The water tank of a window robot is filled through a short neck on the robot's underside. Design the stopper that closes it; 200,000 are needed a year. Measured from the neck's mouth, the bore is 8.3 mm wide, narrows slightly inward and is 4.9 mm deep before it opens into the tank. A soft silicone flap covers the mouth from 0 to 2 mm outside it at its rim, but only to 1.2 to 1.5 mm beside the stopper. It is moulded round the stopper afterwards, so that one pull on the flap opens the tank. The outside is under 8 kPa of suction while the robot works, which pulls on the stopper with about 0.4 N. Users open it with wet fingers at every filling.

Suction tries to draw both stopper and water out, so the stopper has to grip the bore and still pull out by hand. It is pressed in silicone, 8.6 mm across in an 8.3 mm bore. Its inner part is a hollow cup with a wall of about 1.5 mm. The wall gives as it enters, and a taper on the last millimetre leads it in.

The outer end has a head 9.3 mm across and 1 mm thick. The flap cures round it and catches behind its edge, so a pull doesn't rest on the bond alone. Silicone also bonds to silicone as it cures. The outer face sinks in two shallow rings. The cup reaches just to the end of the neck and takes no room from the tank.

The model, in CadQuery:

```python
"""Filler stopper. z = 0 is the glass under the robot and z points into the tank; the neck's mouth lies at z = 12.5 (DECK_Z)."""

import cadquery as cq

WALL = 2
FLOOR_Z = 10.5
DECK_Z = FLOOR_Z + WALL
STOPPER_D = 9.3
STOPPER_RINGS = (8.2, 7)
NECK_BORE = 8.3
TANK_Z = 15.8
TANK_WALL = 1.6
TANK_RIM = TANK_Z + TANK_WALL


def turned(*points):
    """Revolves an outline of (radius, z) about z."""
    return cq.Workplane("XZ").polyline(points).close().revolve(360, (0, 0), (0, 1))


r, face, end = NECK_BORE / 2 + 0.15, FLOOR_Z + 0.2, TANK_RIM
stopper = turned((0, face), (STOPPER_D / 2, face), (STOPPER_D / 2, FLOOR_Z + 1.2), (r, FLOOR_Z + 1.2),
                 (r, end - 1), (r - 0.5, end), (r - 1.5, end), (r - 1.6, DECK_Z + 0.3), (0, DECK_Z + 0.3))
for step, d in enumerate(STOPPER_RINGS, 1):  # its face sinks in two rings
    stopper = stopper.cut(
        cq.Workplane("XY", origin=(0, 0, face)).circle(d / 2).extrude(0.25 * step, taper=20)
    )

result = stopper
```
